Each leg of a dry transformer's core needs an insulating liner that also centres the 400 V coil round it. Sizes are from the leg's axis and from mid-height.

Outside is the coil, 860 mm high, with an inner radius of 130 mm. On one side an aluminium bar, 80 mm wide, lies under its first turns, with its flat inner face at 124 mm. From 463 mm up, the bar curves outward and away.

Inside, four upright rods touch a circle of 127.26 mm radius and rest on the leg. Earthed steel tie plates, 60 mm wide, stand out to 121 mm, one of them facing the bar.

The yokes leave 1,010 mm of height. From the coil's ends to the leg I want at least 20 mm along the surface. The coil is tripped at 150 °C.

Three per transformer, 450 a year.

Between rods and coil there are 2.7 mm, and between tie plate and bar 3 mm, so the liner must be thin, stiff and heat-resistant. I wind it from glass cloth on a mandrel and impregnate it, with a wall of 2.5 mm.

The radii are 127.3 and 129.8 mm: a close fit on the rods, and 0.2 mm inside the coil. That is what centres it.

A full circle would run 5.8 mm into the bar. The mandrel therefore has a flat, which puts the tube's outer face at 123.8 mm and its inner face at 121.3. That leaves 0.2 mm to the bar and 0.3 mm to the tie plate.

It is 980 mm long. At each end it passes the coil by 60 mm, well over the 20 asked, and stops 15 mm short of the yoke.

The weak spot is the upper edge, which the bar passes at about 9 mm. The insulation there is to be tested.

The model, in build123d:

```python
"""Core tube."""

from functools import cache
from build123d import *

LV_INNER = (130, 143)
LV_H = 860
COIL_BAR_T = 12
START_X = 130
CORE_TUBE, CORE_TUBE_H = (127.3, 129.8), LV_H + 120  # radii; four sticks in the core's steps centre it on the leg


@cache
def make_core_tube():
    """Insulates the LV coil from leg and tie plates, and centres it; the flat lies under the start bar."""
    flat = START_X - COIL_BAR_T / 2 - LV_INNER[0]
    with BuildPart() as part:
        for r, mode in zip(CORE_TUBE[::-1], (Mode.ADD, Mode.SUBTRACT)):
            with BuildSketch() as section:
                Circle(r)
                with Locations((-r - flat, 0)):
                    Rectangle(r, r, align=(Align.MAX, Align.CENTER), mode=Mode.SUBTRACT)
            extrude(section.sketch, amount=CORE_TUBE_H / 2, both=True, mode=mode)
    return part.part


result = make_core_tube()
```
